A toy helicopter's dark windscreen, applied by a child to a body that is moulded in one colour.

Its seat runs across the nose, over both halves of the body. With x toward the tail and z up from the skids' soles at the mast:
- the seat is part of a cylinder of 13.7 mm radius, whose axis lies in the middle plane, passes x = -25.8, z = 20, and rises 0.926 for each 1 toward the tail;
- seen from the side, its edges run through (-31, 38), (-22.5, 33.8), (-31.5, 22.3) and (-41, 28.5), with corners of 1.2 mm radius.

It must lie down without creases, stay down at 60 °C, and forgive a slightly crooked hand. Yearly need: 50,000.

The seat curves one way only, so a flat film can follow it without creases. I use self-adhesive PET, 0.15 mm thick, cut on a die. Wrapped round a 13.7 mm radius, its surface stretches by 0.075 / 13.7, about half a percent, so it has little urge to spring back, and PET keeps its shape at 60 °C.

The outline follows the seat with a margin of 0.25 mm all round. A child can then set it a little askew without an edge climbing the seat's wall, where it would start to peel. The corners stay round for the same reason.

Laid flat, it is about 14 mm high, some 26 mm wide at the top and 31 at the bottom. One piece covers both halves of the nose and hides the joint. The price is that it has to be peeled off before the body is opened.

CAD program (build123d, mm):

```python
"""Windscreen sticker."""

from build123d import *

WINDOWS = {
    "screen": ([(-31, 38), (-22.5, 33.8), (-31.5, 22.3), (-41, 28.5)], (-25.8, 0, 20), (1, 0, 0.926), 13.7),
    "door": ([(-18.5, 33), (-4.5, 32.5), (-6.5, 20.5), (-27, 21)], (-14.3, -11.8, 22.6), (1, 0.085, -0.038), 27.4),
    "rear": ([(-2, 32.3), (12, 31.3), (10, 21), (-4, 20.4)], (3.3, -13.3, 23.6), (1, -0.089, 0.135), 28.8)}
WINDOW_R, REAR_WINDOW_R, STICKER_T, STICKER_MARGIN = 1.2, 8.5, 0.15, 0.25
SIDE = Plane((0, 0, 0), (1, 0, 0), (0, -1, 0))  # x along, z up


def outline(points, plane=Plane.XY, radius=0):
    """A face through corner points."""
    face = Face(Wire.make_polygon([(u, v, 0) for u, v in points]))
    return plane * (face.fillet_2d(radius, face.vertices()) if radius else face)


def window_cylinder(name, extra=0):
    _, point, way, radius = WINDOWS[name]
    way = Vector(way).normalized()
    seam = way.cross(Vector(0, -1, 0) if name == "screen" else Vector(0, 0, 1))
    return Solid.make_cylinder(radius + extra, 80, Plane(Vector(point) - way * 40, seam, way))


def window_prism(name, margin=0):
    face = outline(WINDOWS[name][0], SIDE)
    corners = face.vertices().sort_by_distance(SIDE.from_local_coords(WINDOWS[name][0][2]))
    face = face.fillet_2d(REAR_WINDOW_R if name == "rear" else WINDOW_R, corners[:1])
    face = face.fillet_2d(WINDOW_R, [face.vertices().sort_by_distance(corner)[0] for corner in corners[1:]])
    face = Face(face.outer_wire().offset_2d(-margin)) if margin else face
    return Solid.extrude(Pos(0, -20 if name == "screen" else 8) * face, (0, 40, 0))


name = "screen"
left = False

with BuildPart() as film:
    add(window_cylinder(name, STICKER_T))
    add(window_cylinder(name), mode=Mode.SUBTRACT)
    add(window_prism(name, STICKER_MARGIN), mode=Mode.INTERSECT)
    if left:
        mirror(about=Plane.XZ, mode=Mode.REPLACE)

result = film.part
```
